- Connects a cylinder's rod to its swivelling foot. Datum: the rod's end face.
- Rod end: M16 thread, 20 mm deep and open into the hollow rod behind it, its mouth countersunk to 16.6 mm.
- Foot: a socket for a 24 mm ball, its centre 15.5 mm from the datum, with a bronze seat below and a retaining lip above. The foot's flat top lies 7.5 mm above the ball's centre and its mouth there is 20.7 mm across.
- The foot tilts 15° every way and must touch nothing but the ball until then.
- Load at the ball's centre: 4 kN along the axis and 750 N across it.
- Changed on site with an open spanner, at 40 N m.
- Damp floors and grit; 1,200 a year.

The ball rubs under load while the shank bends, so the part needs a hard skin on a tough core. It is turned from 42CrMo4; only the ball is induction hardened and then ground.

A 16 mm neck is the widest that still lets the foot tilt 15°. Above it a collar, 4 mm thick with 17 mm flats, takes the spanner and seats on the rod's end, so the shoulder and not the thread supports the stud sideways.

The weakest section is the 13 mm relief under the collar. Its far end is 19.5 mm from the ball's centre: 750 × 19.5 / 216 = 68 MPa, with about 94 MPa more from tightening. Fillets of 1 mm keep the corners from starting a crack. The ball ends in a flat 11 mm below its centre. The finish is black oxide.

CAD program (build123d, mm):

```python
"""Ball stud. The origin is the ball's centre and +z points down into the foot, so the rod's end face lies at z = -15.5."""

from build123d import *

PLUG_L = 20
STUD_THREAD = 16
STUD_RELIEF_D = 13
STUD_RELIEF = 4
STUD_ROOT_R = 1
STUD_POINT = 1.5
COLLAR_D, COLLAR_T, COLLAR_FLATS, NECK_D = 19.5, 4, 17, 16
BALL_D, BALL_OUT, BALL_FLAT = 24, 15.5, 11
LOW = (Align.CENTER, Align.CENTER, Align.MIN)


def barrel(d, z0, z1, mode=Mode.ADD):
    """A round step between two heights."""
    with Locations((0, 0, min(z0, z1))):
        Cylinder(d / 2, abs(z1 - z0), align=LOW, mode=mode)


def bore(d, z0, z1):
    barrel(d, z0, z1, Mode.SUBTRACT)


def rims(builder, *places):
    """The circular edges at each (diameter, height)."""
    return [e for e in builder.edges().filter_by(GeomType.CIRCLE) if any(abs(2 * e.radius - d) < 0.005 and (e.arc_center - Vector(0, 0, z)).length < 0.005 for d, z in places)]


tip = -BALL_OUT - PLUG_L
with BuildPart() as stud:
    Sphere(BALL_D / 2)
    bore(BALL_D, BALL_FLAT, BALL_D)
    barrel(NECK_D, -BALL_OUT, 0)
    with BuildSketch(Plane.XY.offset(-BALL_OUT)):  # collar with spanner flats
        Circle(COLLAR_D / 2)
        Rectangle(COLLAR_FLATS, COLLAR_D + 1, mode=Mode.INTERSECT)
    extrude(amount=COLLAR_T)
    barrel(STUD_RELIEF_D, tip, -BALL_OUT)
    barrel(STUD_THREAD, tip, -BALL_OUT - STUD_RELIEF)
    chamfer(rims(stud, (STUD_THREAD, tip)), STUD_POINT)
    fillet(rims(stud, (STUD_RELIEF_D, -BALL_OUT), (STUD_RELIEF_D, -BALL_OUT - STUD_RELIEF)), STUD_ROOT_R)

result = stud.part
```
